A control box hangs on a vertical steel post, 25 mm in diameter, that passes right through it. The crown sits on the box's flat top, takes the box's weight of under 2 kg to the post and keeps the box from turning. From the post's axis the top reaches 65 mm forward, 57 mm back and 61 mm to each side; its wall is only 6 mm thick and has four M4 threads on a 45 mm radius, at 45° to the sides. An operator hitting the stop button with 150 N, 28 mm beside the axis, twists the box with 4.2 N m. The crown is in plain view; 25 a year.

A 6 mm wall can't clamp a post, so the crown adds the length and spreads the load. It is round about the post, which makes it a turned piece: aluminium 6061, bored, drilled and anodised.

The flange is 108 mm in diameter and 9 mm thick. It stays inside the box's top and takes four countersunk M4 screws on the 45 mm radius. Above it a collar of 74 mm rises 15 mm, clear of the screw heads.

The bore is 25.3 mm over the full 24 mm height, so the post slides in without rocking much. An M6 set screw enters the collar 17 mm up and locks height and angle together. The collar's wall gives it 24 mm of thread, enough to bury a 20 mm screw. Outer edges and bore have 2 mm chamfers, for the hand and for the post's entry.

CAD program (CadQuery, mm):

```python
"""Head crown."""

import math
import cadquery as cq


def polar(radius, degrees):
    return radius * math.cos(math.radians(degrees)), radius * math.sin(math.radians(degrees))


CLEAR = {2.5: 2.7, 3: 3.4, 4: 4.5, 5: 5.5, 6: 6.6, 8: 9, 10: 11}
SUNK_HEAD = 2.24  # ISO 10642, in diameters
CROWN_STEPS, CROWN_SCREWS, CROWN_LOCK_AT = [(108, 9), (74, 15)], [polar(45, a) for a in (45, 135, 225, 315)], 17
TUBE_D = 25
TUBE_SEAT = 25.3

(flange_d, flange_h), (hub_d, hub_h) = CROWN_STEPS
edge = 2

crown = (
    cq.Workplane("XY")
    .circle(flange_d / 2)
    .extrude(flange_h)
    .faces(">Z")
    .edges()
    .chamfer(edge)
    .faces(">Z")
    .workplane()
    .circle(hub_d / 2)
    .extrude(hub_h)
    .faces(">Z")
    .workplane()
    .hole(TUBE_SEAT)
    .faces("<Z or >Z")
    .edges()
    .chamfer(edge)
)

crown = (
    crown.copyWorkplane(cq.Workplane("XY", origin=(0, 0, flange_h)))
    .pushPoints(CROWN_SCREWS)
    .cskHole(CLEAR[4], SUNK_HEAD * 4, 90)
)

lock = (
    cq.Workplane("XZ", origin=(0, hub_d / 2, CROWN_LOCK_AT))
    .circle(6 / 2)
    .extrude((hub_d - TUBE_D) / 2 + 1)
)

result = crown.cut(lock)
```
